A 3 t hoist lifts on two falls of chain. At the bottom block the chain turns back up round an idler, which must seat the links so that they do not bend over an edge. The datum is the idler's axis.

- Chain: 8 x 24 mm, 26.5 mm wide, links alternately lying and upright.
- Axle: 15 mm, fixed. Two bought bushes, 15 x 17 mm and 15 mm long, press into the idler.
- Cheeks: inner faces 41 mm apart, covering a radius of 28 mm.
- Hook nut: its top lies 42 mm below the axis, and the chain must pass above it.
- Load: 14.7 kN in each fall, 29.4 kN on the axle; 1.5 times that at proof load.
- About 100 full lifts a year for ten years, in dust and damp air.
- Quantity: 8,000 a year.

The number of pockets sets the block's size. With three, the upright links reach about 37 mm from the axis and pass the hook nut. With four they would reach almost 45 mm and strike it. The price is a pull that pulses by an estimated tenth.

Pockets for lying links and slots for upright ones would be slow to mill. They all open outward, so the idler is investment cast in 42CrMo4 and hardened to 45 HRC against chain wear. It is 53 mm across and 40 mm wide, which leaves 0.5 mm at each cheek.

The slots come within 9.5 mm of the axis. A groove that deep all round would leave a tube with a 1.9 mm wall between the halves. Each slot therefore runs straight through its tooth, and solid ribs remain under the pockets.

The 17 mm bush seats are 15 mm deep and stop at the slot's edge. Carried through, they would thin that wall to 1 mm.

The part in CadQuery (millimetres):

```python
"""Idler."""

from math import cos, degrees, hypot, pi, sin, sqrt, tan
import cadquery as cq

LOAD_CHAIN = (8, 24, 26.5)
IDLER_D, IDLER_W, IDLER_POCKETS = 53, 40, 3  # the cheeks reach past its rim
IDLER_BORE = 15.25
IDLER_SEAT = 17
IDLER_BUSH_L = 15


def pitch_radius(chain, pockets):
    return hypot(chain[1] / sin(pi / 2 / pockets), chain[0] / cos(pi / 2 / pockets)) / 2


def pocket_wheel(chain, pockets, diameter, width, play=0.3, ribbed=False):
    """A flanged wheel about z: pockets for the lying links, a groove for the upright ones, wedge teeth between.
    If ribbed, the groove is a straight slot through each tooth, and a solid rib joins the halves under each pocket."""
    d, pitch, link_w = chain
    radius, half = pitch_radius(chain, pockets), pi / pockets
    floor = sqrt(radius**2 - (pitch + d) ** 2 / 4) - d / 2
    root = sqrt(radius**2 - (pitch - d) ** 2 / 4) - link_w / 2 - play
    groove, side = d / 2 + 0.7 + play, link_w / 2 + 0.45 + play

    sections = []
    for z in (-side, 0, side):
        tooth = pitch / 2 - d - play + 0.45 * (abs(z) - groove)
        flank = [(x, x * tan(half) - tooth / cos(half)) for x in (floor, diameter / 2 + 1)]
        points = [(x, -y, z) for x, y in flank] + [(x, y, z) for x, y in flank[::-1]]
        sections.append(cq.Wire.makePolygon([cq.Vector(*p) for p in points], close=True))
    pocket = (
        cq.Workplane(obj=cq.Solid.makeLoft(sections, True))
        .clean()
        .edges("<Z or >Z")
        .edges("not >X")
        .fillet(2)
    )

    wheel = cq.Workplane("XY").circle(diameter / 2).extrude(width / 2, both=True)
    profile = (
        cq.Sketch()
        .polygon(
            [
                (root, -groove),
                (diameter / 2 + 1, -groove - 1.5),
                (diameter / 2 + 1, groove + 1.5),
                (root, groove),
                (root, -groove),
            ]
        )
        .vertices("<X")
        .fillet(d / 2)
    )
    channel = cq.Workplane("XZ").placeSketch(profile)
    if ribbed:
        slot = channel.extrude(diameter, both=True)
        for i in range(pockets):
            wheel = wheel.cut(slot.rotate((0, 0, 0), (0, 0, 1), degrees(half) + i * 360 / pockets))
    else:
        wheel = wheel.cut(channel.revolve(360, (0, 0, 0), (0, 1, 0)))
    for i in range(pockets):
        wheel = wheel.cut(pocket.rotate((0, 0, 0), (0, 0, 1), i * 360 / pockets))
    return wheel


idler = (
    pocket_wheel(LOAD_CHAIN, IDLER_POCKETS, IDLER_D, IDLER_W, ribbed=True)
    .faces(">Z")
    .workplane()
    .cboreHole(IDLER_BORE, IDLER_SEAT, IDLER_BUSH_L)
    .faces("<Z")
    .workplane()
    .cboreHole(IDLER_BORE, IDLER_SEAT, IDLER_BUSH_L)
)

result = idler
```
